At the shoulder and elbow of a robot arm, a loose pulley hands the wrist drive from one toothed belt to the next. One design should serve both joints; with four in each arm we need 1,200 a year.

It turns on a 12 mm shaft, on two flanged ball bearings, 12 × 21 × 5 mm, whose flanges are 1.1 mm thick. Under each flange lies a 1 mm disc that guides the belt. Spacers leave 26 mm over the bearings' outer faces.

Measured from the inner of those faces, the belts run at 2.5 to 11.5 mm and 17.5 to 23.5 mm at the shoulder, and at 7.5 to 13.5 and 17.5 to 23.5 mm at the elbow. They are 3 mm pitch with round teeth. After the motor's own pulley, every pulley in the line has 38 teeth, so that the hand keeps its angle.

Belt pull reaches 192 N in a stall.

The two joints place their belts differently, so toothed rings as wide as their own belts would need two designs. One row of teeth over the whole length takes both.

That makes the part a slice of toothed bar: 38 teeth, 35.5 mm outside, in 6061. It is sawn off and faced, and no teeth have to be cut.

Its length is what the bearing flanges and discs leave: 26 − 2 × (1.1 + 1) = 21.8 mm. The outermost belt then has 0.4 mm to its guide disc.

The bore is 20.99 mm right through, a light press fit for both bearings. Boring it in one pass keeps them in line, and it needs no inner shoulders because the flanges set the bearings' depth.

Under the tooth grooves about 6 mm of metal remains. The torque is only 192 N × 18.1 mm = 3.5 N m.

The part in FreeCAD (millimetres):

```python
"""Double pulley. Hands a wrist drive on from one belt to the next; z = 0 is its inner end, 2.1 mm from the bearing face that the belts are measured from"""

import math
import FreeCAD as App
import Part
from FreeCAD import Vector

EDGE = 0.5  # lead-in on turned pieces if no other is given; this pulley has 0.3
F6801 = (12, 21, 5, 23, 1.1)  # pulleys
BEARING_FIT = 0.01  # interference in the seat
PULLEY_BORE = F6801[1] - BEARING_FIT


class Toothing:
    def __init__(self, pitch, land, back, tooth):
        self.pitch = pitch
        self.land = land
        self.back = back
        self.tooth = tooth


GT3 = Toothing(3, 0.38, 0.9, 1.14)
WRIST_TEETH = (38, GT3)
GROOVE_PLAY = 0.05  # round a belt's tooth
IDLER_L = 26  # over its bearings
IDLER_FLANGE_T = 1
IDLER_INSET = F6801[4] + IDLER_FLANGE_T


def pitch_r(teeth):
    count, form = teeth
    return count * form.pitch / (2 * math.pi)


def turned(outside, bore=(), edge=EDGE):
    """Half the section of a turned piece. outside and bore read z, diameter, z, diameter, ... z; edges that stand out are broken."""

    def flank(steps, out):
        zs, rs, points = steps[::2], [d / 2 for d in steps[1::2]], []
        for k, r in enumerate(rs):
            for z, way, j in ((zs[k], 1, k - 1), (zs[k + 1], -1, k + 1)):
                step = (r - rs[j]) * out if 0 <= j < len(rs) else math.inf
                c = min(edge, (zs[k + 1] - zs[k]) / 3, step / 2)
                points += [(r - out * c, z), (r, z + way * c)][::way] if r and c >= 0.2 else [(r, z)]
        return points

    half = flank(outside, 1) + flank(bore or (outside[0], 0, outside[-1]), -1)[::-1]
    return Part.Face(Part.makePolygon([Vector(r, 0, z) for r, z in half + half[:1]]))


def pulley_d(teeth):
    return round(2 * (pitch_r(teeth) - teeth[1].land) - GROOVE_PLAY, 1)


def pulley_gaps(teeth, z=0):
    """The round grooves of a pulley; a tooth points along x."""
    count, form = teeth
    circle = Part.makeCircle(form.tooth + GROOVE_PLAY, Vector(pitch_r(teeth) - form.land, 0, z))
    gap = Part.Face(Part.Wire(circle))
    return [gap.rotated(Vector(0, 0, 0), Vector(0, 0, 1), (180 + 360 * i) / count) for i in range(count)]


length = IDLER_L - 2 * IDLER_INSET
half = turned((0, pulley_d(WRIST_TEETH), length), (0, PULLEY_BORE, length), 0.3)
# the seam of the turned faces lies in a groove, so that every tooth is whole
half = half.rotated(Vector(0, 0, 0), Vector(0, 0, 1), 180 / WRIST_TEETH[0])
pulley = half.revolve(Vector(0, 0, 0), Vector(0, 0, 1), 360)
pulley = pulley.cut([gap.extrude(Vector(0, 0, length)) for gap in pulley_gaps(WRIST_TEETH)])

result = pulley
Part.show(result)
```
